A toy astronaut's white boots get dark, ribbed toes, and one piece should serve left and right. From the floor under the middle of the sole, the boot's outside reaches 34.5 mm ahead at 6.6 mm height, 33.4 mm at 11.5 and 31 mm at 16, with a wall of 1.4 mm. Its toe is cut away below 16.5 mm and ahead of 18.5 mm, with an 8 mm radius in the corner.

The sole has a ledge at 6.6 mm with a rim round it up to 8.4 mm. Three fins stand behind the toe, on the middle and 11 mm either side, 0.3 to 1 mm off the boot's inner surface. The sole goes on last, from below. Kicks against furniture are the main load. That makes 400,000 a year.

A dark toe on a white boot, without painting, means a separate moulding, in black ABS. It carries on the boot's surface and 1.4 mm wall, with a 0.1 mm gap to the boot and to the ledge.

It has no fastening. The sole's rim holds its foot from outside, the fins back it from inside, and the boot's edge keeps it down. It drops in just before the sole, which costs the bench a second or two.

Six upright ribs, 1.2 mm wide and 0.4 mm proud, give the grip look. They begin just above the sole's rim and end in round tops 14.6 mm up. They all run fore and aft in depth, so the piece leaves the mould straight forward without slides.

The boots differ slightly from inner to outer side. Using one cap for both leaves a step of no more than 0.3 mm, and saves a mould.

CAD program (CadQuery, mm):

```python
"""Toe cap."""

import cadquery as cq
from math import copysign, cos, radians, sin

SIDES = (1, -1)  # left, right
FAR = 120
TRIM_WALL = 1.5
SOLE_H = 8.4
SOLE_LEDGE_Z = 6.6
SOLE_WIDEST_Y = -8
BOOT_ROWS = [(SOLE_LEDGE_Z, -21.5, 21.5, -34.5, 34.5), (11.5, -20.8, 20.9, -33.4, 33.9), (16, -19.4, 19.7, -31, 32.6), (20.5, -17.2, 17.9, -26.4, 30.3),
             (24, -14.8, 15.5, -20.6, 27.2), (26.8, -12.2, 12.6, -14, 23), (28.8, -9.6, 9.2, -7.6, 18), (30, -6.5, 4, -1.5, 12)]  # z, inner x, outer x, toe y, heel y
TOE_CAP_Z = 16.5
TOE_CAP_Y = -18.5
TOE_RIB_XS = (3.3, 9.6, 15)
TOE_CAP_GAP = 0.1


def oval(z, u0, u1, v0, v1, fullness, widest):
    """A closed curve between those limits; fullness 2 is an ellipse, 3 is nearly a rounded box."""
    u, v = (u0 + u1) / 2, widest
    power = lambda t: copysign(abs(t) ** (2 / fullness), t)
    turns = [radians(a) for a in range(90, 450, 1)]
    fine = [cq.Vector(u + (u1 - u) * power(cos(t)), v + (v1 - v if sin(t) > 0 else v - v0) * power(sin(t)), z) for t in turns]
    run = [0]
    for a, b in zip(fine, fine[1:] + fine[:1]):
        run.append(run[-1] + (b - a).Length)
    points = []
    for k in range(20):
        s = run[-1] * k / 20
        i = sum(r <= s for r in run) - 1
        points.append(fine[i] + (fine[(i + 1) % len(fine)] - fine[i]) * ((s - run[i]) / (run[i + 1] - run[i])))
    slopes = [((points[k - 19] - points[k - 1]) * 8 - points[k - 18] + points[k - 2]) * (1 / 12) for k in range(20)]
    edge = cq.Edge.makeSpline(points, tangents=slopes, periodic=True, parameters=list(range(21)), scale=False)
    return cq.Wire.assembleEdges([edge])


def dome(inset=0.0):
    rows = [(z - inset * max(0, k - 3) / 4, x0 + inset, x1 - inset, y0 + inset * (1 + k / 10), y1 - inset) for k, (z, x0, x1, y0, y1) in enumerate(BOOT_ROWS)]
    wires = [oval(z, x0, x1, y0, y1, 2.5 - k / 20, SOLE_WIDEST_Y + k * 1.8) for k, (z, x0, x1, y0, y1) in enumerate(rows)]
    return cq.Workplane(obj=cq.Solid.makeLoft(wires))


def toe_zone(gap):
    """Seen from the side: the band that the toe cap fills."""
    foot, knee, back = SOLE_LEDGE_Z + gap, TOE_CAP_Z - 7, TOE_CAP_Y - gap
    return (
        cq.Workplane("YZ")
        .moveTo(-50, foot)
        .lineTo(back + (knee - foot) * 0.15, foot)
        .lineTo(back, knee)
        .radiusArc((TOE_CAP_Y - 7, TOE_CAP_Z - gap), -8)
        .lineTo(-50, TOE_CAP_Z - gap)
        .close()
        .extrude(FAR, both=True)
    )


boot_shell = dome().cut(dome(TRIM_WALL - 0.1))

ribs = cq.Workplane("XZ", origin=(0, -15, 0))
for x in (s * x for x in TOE_RIB_XS for s in SIDES):
    ribs = (
        ribs.moveTo(x - 0.6, SOLE_H + 0.2)
        .lineTo(x + 0.6, SOLE_H + 0.2)
        .lineTo(x + 0.6, 14)
        .threePointArc((x, 14.6), (x - 0.6, 14))
        .close()
    )
ribs = ribs.extrude(25).intersect(dome(-0.4).cut(dome(0.6)))

result = boot_shell.union(ribs).intersect(toe_zone(TOE_CAP_GAP))
```
